When a pipette has delivered its volume, the thumb should feel a firm stop, then be able to push 3 mm further to clear the last drop. This part passes the spring's force to the plunger. Heights are from the top of a partition in the handle, which has an 8.6 mm hole.
- The plunger's shoulder, 9.9 mm across, must be stopped at 4.5. Below it a 7.8 mm spigot continues for 7.7 mm, its end tapered to 6.6 mm; above it the stem widens to 10.1 mm within 9.5 mm, and to 10.4 mm further up. At large volumes the shoulder starts as high as 20.9.
- The spring stands on the partition: 15.8 mm outside, 1.1 mm wire, six coils in all. It gives 13 N at 12.5 mm and 16 N at 9.5 mm.
- A nut, 10.6 mm inside and 16.5 mm outside, limits the upward movement at 14. Calibration can shift it 1 mm either way.
- After 3 mm the part must land on the partition.
- The handle's bore is 16.5 mm at the partition and 16.9 mm at 17.5.
- Up to 35 N of thumb; 20,000 a year.

The stop has to sit 4.5 mm above the partition, but the spring is 6 x 1.1 = 6.6 mm long even when solid. It can't go underneath. The part is therefore a cup with a flange at its top: the spring stands round the cup and pushes on the flange, and the plunger lands on the floor inside.

The floor is 1.5 mm thick, which leaves 3 mm to the partition when the nut is at 14 mm. The flange's top meets the nut, so the spring stays preloaded and the thumb feels a clear step of 13 N.

At large volumes the plunger's shoulder starts above the cup and enters it at each stroke. The mouth is flared to 12.6 mm so that it can't catch on the rim. The floor's 8.2 mm hole passes the spigot. At large volumes the spigot too starts above its hole, and its tapered end, with 0.8 mm to spare all round, finds it.

Acetal slides well and keeps flat stop faces. The 16.4 mm flange guides the cup in the handle, and the wall of about 1.1 mm fits inside the spring's 13.6 mm. One flat on the flange takes the mould's gate, clear of the bore.

CAD program (build123d, mm):

```python
"""Blow-out sleeve. A cup that the blow-out spring holds up against the calibration nut; its mouth is flared for the plunger's shoulder.
z = 0 is the cup's underside, 3 mm above the partition's top at rest. PARTITION_Z1, CAL_Z and BLOW_Z count from the handle's foot."""

from build123d import *

PLAY = 0.2                      # running room between mouldings
BLOW_OUT = 3
PARTITION_Z1 = 83.5
CAL_Z = 97.5
CAL_BORE_R = 8.45
STEM_D = 10.4
SPIGOT_D = 7.8
BLOW_Z, BLOW_FLOOR, BLOW_RIM, BLOW_MOUTH_R = PARTITION_Z1 + BLOW_OUT, 1.5, 1.5, 6.3
GATE_FLAT = 0.35


def turned(*points):
    """A solid of revolution about z from (radius, height) points."""
    with BuildPart() as part:
        with BuildSketch(Plane.XZ):
            Polygon(*points, align=None)
        revolve(axis=Axis.Z)
    return part.part


top, bore, flange = CAL_Z - BLOW_Z, STEM_D / 2 + PLAY, CAL_BORE_R - 0.25
with BuildPart() as part:
    add(turned((SPIGOT_D / 2 + PLAY, 0), (bore + 1.1, 0), (bore + 1.25, top - BLOW_RIM), (flange, top - BLOW_RIM), (flange, top),
               (BLOW_MOUTH_R, top), (bore + 0.1, top - BLOW_RIM), (bore, BLOW_FLOOR), (SPIGOT_D / 2 + PLAY, BLOW_FLOOR)))
    split(bisect_by=Plane.YZ.offset(flange - GATE_FLAT), keep=Keep.BOTTOM)

result = part.part
```
